Each small roller of a robot's wheel turns on two ball bearings between a pair of steel tabs. An M3 screw passes through both tabs, in 3.2 mm holes, and pulls them together at 0.5 N m, or about 830 N. Design what sits on the screw, keeps the tabs apart and carries the bearings.

Datum: the roller's middle. The bearings' inner rings have a 4.76 mm bore and reach to ±17.5 mm. They stand still under the load and should go on by hand. The tabs must never pinch them: leave 0.3 to 0.5 mm of end play in all, since the moulded roller varies and swells. One roller can see 142 N. The wheel has twelve rollers and the robot four wheels, so we use 24,000 a year.

The rings span 35.0, so a tube 35.4 long stops the tabs with 0.4 of end play. The screw's force then runs through the tube and not through the bearings.

Drawn brass tube, 4.7 outside and 3.2 inside, slips into the 4.76 rings and over the M3 screw. At this quantity it only needs sawing, facing to length and chamfering; nothing is bored or ground. C360 cuts cleanly and doesn't rust against the rings.

The outer edges have a 0.3 chamfer to lead the bearings on. The bore has none. As it is, the end face is about 5.2 mm² and carries 830 N at 160 MPa; a matching chamfer inside would leave under 2 mm² and crush it. The screw's own point finds the hole. Along its length the tube is at 89 MPa and shortens by about 0.03, which the end play absorbs.

CAD program (CadQuery, mm):

```python
"""Roller tube. One end is z = 0, so the roller's middle is at z = 17.7."""

import cadquery as cq

LEAD_IN = 0.3
TAB_SPAN = 35.4
ROLLER_TUBE_D, ROLLER_TUBE_BORE = 4.7, 3.2  # drawn tube; the inner rings stand still under the load, so they slip on
outside = ROLLER_TUBE_D
bore = ROLLER_TUBE_BORE
length = TAB_SPAN
edge = LEAD_IN

result = (
    cq.Workplane("XY")
    .circle(outside / 2)
    .extrude(length)
    .faces("<Z or >Z")
    .edges()
    .chamfer(edge)
    .faces(">Z")
    .workplane()
    .hole(bore)
)
```
